Near the head of a welding positioner's lifting arm, this piece has to close the box section and keep its sides square. The side plates are 190 mm apart. At this place, 1,114 mm from the arm's base pivot, the clear height between top and bottom webs is 144 mm and shrinks by 1 mm over the next 8 mm. From 1,130 mm on, the arm must stay open for the swinging head. The arm carries 21 kN at its head pin, 1,480 mm from the pivot, and the load may sit off to one side. The bottom web and the second side plate are welded on after this piece is in place. Plan for 80 a year.

An off-centre load tries to push the box out of square, and a flat plate across it resists that in its own plane. Eight millimetres of S355 is enough, as the piece carries no pin.

The plate is laser-cut to 142.4 by 190 mm. Its height is taken from the narrower end of the taper, less about 0.6 mm, so the square-cut edge goes in without grinding and the gap still suits a fillet weld. The width fills the space between the side plates and sets their distance during assembly.

Once the last side plate is on, the cell behind this piece is closed. An 8 mm hole, 25 mm from one edge, lets the heated air out, so that it doesn't blow through the last weld.

The part in CadQuery (millimetres):

```python
"""Arm end.

The plate lies flat on z = 0, centred on the origin: x runs from the top web (the back plate) to the bottom web (the belly plate),
y from side plate to side plate, and z toward the head. Its face at z = 0 stands 1,114 mm from the arm's base pivot.
In belly() and bulkhead_height(), x is the distance along the arm from that pivot.
"""

import math
import cadquery as cq

ARM = 1480  # pivot to head pin; the links are as long
PLATE = 20  # arm, rocker and head plates
WEB = 8
ARM_W = 230
ARM_GAP = ARM_W - 2 * PLATE
ARM_R = 62
KNEE_AT, KNEE_DEPTH, KNEE_R = 560, 170, 300
BACK_TO = 1130
POCKET_FROM, POCKET_TO = 455, 885
RECESS = 4  # the webs lie this far inside the side plates' edges
VENT = 8


def polar(radius, angle, centre=(0, 0)):
    return centre[0] + radius * math.cos(math.radians(angle)), centre[1] + radius * math.sin(math.radians(angle))


def heading(a, b):
    return math.degrees(math.atan2(b[1] - a[1], b[0] - a[0]))


def tangent(a, b):
    """The outer tangent from circle a to circle b, each (x, y, r): its two ends, and the angle of its outward normal."""
    normal = heading(a, b) - math.degrees(math.acos((a[2] - b[2]) / math.dist(a[:2], b[:2])))
    return polar(a[2], normal, a), polar(b[2], normal, b), normal


ARM_ROUNDS = ((0, 0, ARM_R), (ARM, 0, ARM_R), (KNEE_AT, KNEE_DEPTH - KNEE_R, KNEE_R))


def belly(x):
    """Where the outer face of an arm's belly plates lies at x."""
    start, end, normal = tangent(*ARM_ROUNDS[1:]) if x > KNEE_AT else tangent(ARM_ROUNDS[2], ARM_ROUNDS[0])
    return x, start[1] + (x - start[0]) * (end[1] - start[1]) / (end[0] - start[0]) - RECESS / math.sin(math.radians(normal))


def bulkhead_height(x):
    """From the back plate to the belly plate, for a bulkhead whose faces lie at x and x + WEB."""
    return round(min(belly(x)[1], belly(x + WEB)[1]) + ARM_R - RECESS - 2 * WEB - 0.7, 1)


BULKHEADS = (POCKET_FROM - 2 * WEB, POCKET_TO + WEB, BACK_TO - 2 * WEB)

x = BULKHEADS[2]

plate = (
    cq.Workplane("XY")
    .rect(bulkhead_height(x), ARM_GAP)
    .moveTo(25 - bulkhead_height(x) / 2, 0)
    .circle(VENT / 2)  # vent
    .extrude(WEB)
)

result = plate
```
